On the flat side of a small cylinder, this bar pins down the spring clip of a position switch, lets it slide at least 20 mm when its two M3 screws are slackened, and keeps it from falling off. Measured from the line through the screws, which are 34 mm apart, the clip's 0.3 mm tongue, 16 mm wide, ends 2.5 mm short of the line, a hook 4 mm wide rises 4 mm from the face between 1 mm before and 1 mm past it, and the clip's curl round the switch begins 4 mm before it. The screws reach 10.8 mm below their washers into threads 5.5 mm deep, are tightened to 0.6 N m, and 1,200 bars are needed a year.

The hook has to travel, so a track 27 mm long, 2.5 mm wide and 4.4 mm deep runs along the underside. It gives the hook 22 mm of slide, and its ends and walls keep the clip captive.

The bar is 7 mm wide, which leaves about 0.5 mm to the clip's curl, and 6.5 mm thick, so the screws enter their threads by 4.3 mm without bottoming.

Under each screw stands a pad 0.2 mm high. The tongue is 0.3 mm thick, so the bar pinches it before the pads land, and the pads then limit how far the bar can bend. They are 4.2 mm wide, so the tongue slides past them with 0.4 mm to spare.

Bending over a deep track calls for a strong alloy, so the bar is milled from 7075-T6 and anodised.

CAD program (FreeCAD, mm):

```python
"""Clamp bar. Stands on a pad under each screw and pinches the clip's tongue between them; the clip's hook runs in its track."""

import FreeCAD as App
import Part
from FreeCAD import Vector

EDGE = 0.3
BAR_L = 41
BAR_H = 7
BAR_T = 6.5
BAR_PAD_W, BAR_PAD_H = 4.2, 0.2  # lower than the tongue that the bar pinches
TRACK_L, TRACK_W, TRACK_DEPTH = 27, 2.5, 4.4
BAR_PITCH, BAR_HOLE = 34, 3.4

bar = Part.makeBox(BAR_L, BAR_H, BAR_T, Vector(-BAR_L / 2, -BAR_H / 2, 0))
for x in (-BAR_PITCH / 2, BAR_PITCH / 2):
    bar = bar.cut(Part.makeCylinder(BAR_HOLE / 2, BAR_T, Vector(x, 0, 0)))
bar = bar.makeChamfer(EDGE, [e for e in bar.Edges if e.CenterOfMass.z > BAR_T - 0.01])

recess = Part.makeBox(BAR_L, BAR_H, BAR_PAD_H, Vector(-BAR_L / 2, -BAR_H / 2, 0))
recess = recess.cut(Part.makeBox(BAR_L, BAR_PAD_W, BAR_PAD_H, Vector(-BAR_L / 2, -BAR_PAD_W / 2, 0)))
recess = recess.fuse(Part.makeBox(TRACK_L, BAR_H, BAR_PAD_H, Vector(-TRACK_L / 2, -BAR_H / 2, 0)))
bar = bar.cut(recess.removeSplitter()).removeSplitter()

r = TRACK_W / 2
x = TRACK_L / 2 - r
track = Part.Wire([
    Part.LineSegment(Vector(-x, -r, 0), Vector(x, -r, 0)).toShape(),
    Part.Arc(Vector(x, -r, 0), Vector(x + r, 0, 0), Vector(x, r, 0)).toShape(),
    Part.LineSegment(Vector(x, r, 0), Vector(-x, r, 0)).toShape(),
    Part.Arc(Vector(-x, r, 0), Vector(-x - r, 0, 0), Vector(-x, -r, 0)).toShape(),
])
bar = bar.cut(Part.Face(track).extrude(Vector(0, 0, TRACK_DEPTH))).removeSplitter()

result = bar
Part.show(result)
```
